- Spreads the clamping load of a weapon motor's screws over the underside of a combat robot's nylon nose. One a year.
- Datum: the motor's axis.
- Four M3 × 6 button-head screws come up from below, two at 8 mm either side of the axis and two at 9.5 mm on the line square to it. Heads are 5.7 in diameter.
- Each is tightened to 0.4 N m.
- Nose and plate together are 3 mm thick, as the plate is let into the nose. The screws may enter the motor by 3 mm at most.
- The motor needs an opening of 7.5 under its shaft.
- Room: a circle of 30 about the axis, less what stands on the nose's underside: a foot 7.4 in diameter, centred 11.5 ahead of the axis, and two ribs that start 11 behind it, 6.2 to 7.6 to either side. Both lines of screws run at 45° to the robot's length.
- Hard shocks and vibration from the weapon; mass is scarce.

At 0.4 N m an M3 screw pulls with about 0.4 / (0.2 × 0.003) = 670 N. Its head alone bears on 16 mm², which puts 41 MPa on the nylon. The head would sink in and the screw would lose its tension.

A plate under all four heads bears on about 228 mm², so the average falls to about 12 MPa. Aluminium 6061-T6 does this at little mass. At 1 mm it leaves 2 mm of nylon in the nose, and the screws enter the motor by exactly the 3 mm allowed.

The outline carries material only where load passes: a 14 disc with a 7.6 arm to each screw, wider than the 5.7 heads. It spans 26.6 and fits the 30 circle. With its arms on the diagonals it clears the foot by 0.6 and the ribs by 0.5; a full disc of that span would run into both. Inner corners are rounded to 1. The screw holes are 3.4, and the middle is open at 7.5 for the shaft.

It is a flat part, laser cut and tumbled to take off the burr.

The model, in build123d:

```python
"""Motor plate."""

import math
from build123d import *

WEAPON_HOLE = 3.4  # for the motor's M3 screws
PLATE_T = 1
PLATE_D = 14
PLATE_ARM = 7.6
PLATE_R = 1
BASE_HOLES = [(8, 0), (-8, 0), (0, 9.5), (0, -9.5)]  # M3 on the 16 x 19 cross of drone motors
RELIEF_D = 7.5


def plate_outline(play=0):
    """A disc with an arm to each of the weapon motor's screws, in the motor's coordinates."""
    with BuildSketch() as outline:
        Circle(PLATE_D / 2 + play)
        for x, y in BASE_HOLES[::2]:
            SlotCenterPoint((0, 0), (x, y), PLATE_ARM + 2 * play)
        fillet([v for v in outline.vertices() if math.isclose(math.hypot(v.X, v.Y), PLATE_D / 2 + play, abs_tol=0.01)], PLATE_R - play)
    return outline.sketch


outline = plate_outline()
with BuildPart() as plate:
    with BuildSketch():
        add(outline)
        Circle(RELIEF_D / 2, mode=Mode.SUBTRACT)
        with Locations(*BASE_HOLES):
            Circle(WEAPON_HOLE / 2, mode=Mode.SUBTRACT)
    extrude(amount=PLATE_T)

result = plate.part
```
